On our glass lifter the release lever comes out through a housing wall, where it could catch on scaffold or trap fingers. Design a guard over it that leaves the knob free.

Datum: the wall's outer face, and the lever's top face, which moves parallel to the glass. Two M6 bolts that already hold the valve come through the wall 38 mm each side of the middle and 44 mm above the lever; the guard can share them. The lever turns about an axis 48 mm inside the wall, 46 degrees each way. At 103 mm radius it carries an 18 mm knob shaft, up to 42 mm above the lever, then a star knob 37 mm across, from 42 to 53 mm above it.

Fitters will grab the guard to steer the frame, so allow 500 N at its outer edge. It lives outdoors. 150 a year.

An angle does this: one leaf against the wall under the valve's bolts, the other standing out over the lever. It is cut by laser from 4 mm S235, folded once and zinc-plated.

The outer leaf sits 18 mm above the lever and reaches 42 mm from the wall. Its edge is a half-moon of 78 mm radius, which follows the knob's path: the shaft passes 4 mm away in the middle of its swing and about 8 mm away at the ends. The wall leaf is 42 mm high with two 6.6 mm holes. At 4 mm thick it still leaves more than 4 mm to the star knob at each end of the swing.

The leaf keeps its full 124 mm width through the fold, where bending is greatest. A pull of 500 N at the edge makes about 20 N·m there, or 60 MPa. The wall leaf's upper corners are rounded to 8 mm for the hands that will grab it.

The model, in build123d:

```python
"""Valve guard.

The wall's outer face is y = 0, and the outer leaf stands out toward -y. Its underside is z = 0, 18 mm above the lever's top face.
VALVE_BOLT_Z and GUARD_Z are heights above the glass, from which the lever's top face is 60 mm away.
"""

from build123d import *

CLEAR = {3: 3.4, 4: 4.5, 5: 5.5, 6: 6.6, 8: 9, 10: 11}  # ISO 273 clearance holes
VALVE_BOLT_X = 38
VALVE_BOLT_Z = 104
GUARD_T, GUARD_BEND, GUARD_W, GUARD_Z, GUARD_H, GUARD_REACH, GUARD_R = 4, 4, 124, 78, 42, 42, 78
UP = (Align.CENTER, Align.CENTER, Align.MIN)


def near(sketch, *points):
    return [sketch.vertices().sort_by_distance(point)[0] for point in points]


def bent_strip(path, t, r):
    """Section of a bent sheet: it lies t thick to the left of the path, with the inside radius r at each corner."""
    points = [Vector(p) for p in path]
    ways = [(b - a).normalized() for a, b in zip(points, points[1:])]
    left = [Vector(-w.Y, w.X) for w in ways]
    shifts = [left[0], *((a + b) / (1 + a.dot(b)) for a, b in zip(left, left[1:])), left[-1]]
    far = [p + s * t for p, s in zip(points, shifts)]
    with BuildSketch() as strip:
        Polygon(*points, *far[::-1], align=None)
        for k in range(1, len(points) - 1):
            turns_left = ways[k - 1].cross(ways[k]).Z > 0
            fillet(near(strip, points[k]), r + t if turns_left else r)
            fillet(near(strip, far[k]), r if turns_left else r + t)
    return strip.sketch


def rod(d, z0, z1, mode=Mode.ADD):
    with Locations((0, 0, z0)):
        Cylinder(d / 2, z1 - z0, align=UP, mode=mode)


def bore(d, z0, z1):
    rod(d, z0, z1, Mode.SUBTRACT)


ALONG_Y = Rot(-90, 0, 0)

root = GUARD_T + GUARD_BEND
with BuildPart() as guard:
    with BuildSketch(Plane.YZ):
        add(bent_strip([(-GUARD_REACH, 0), (0, 0), (0, GUARD_H)], GUARD_T, GUARD_BEND))
    extrude(amount=GUARD_W / 2, both=True)
    fillet(guard.edges().filter_by(Axis.Y).group_by(Axis.Z)[-1], 2 * GUARD_T)
    with BuildSketch():
        with Locations((0, GUARD_R - GUARD_REACH)):
            Circle(GUARD_R)
        with Locations((0, -root)):
            Rectangle(GUARD_W, root, align=(Align.CENTER, Align.MIN))
    extrude(amount=GUARD_H, mode=Mode.INTERSECT)
    with Locations(*(Pos(side * VALVE_BOLT_X, 0, VALVE_BOLT_Z - GUARD_Z) * ALONG_Y for side in (1, -1))):
        bore(CLEAR[6], -GUARD_T, 0)

result = guard.part
```
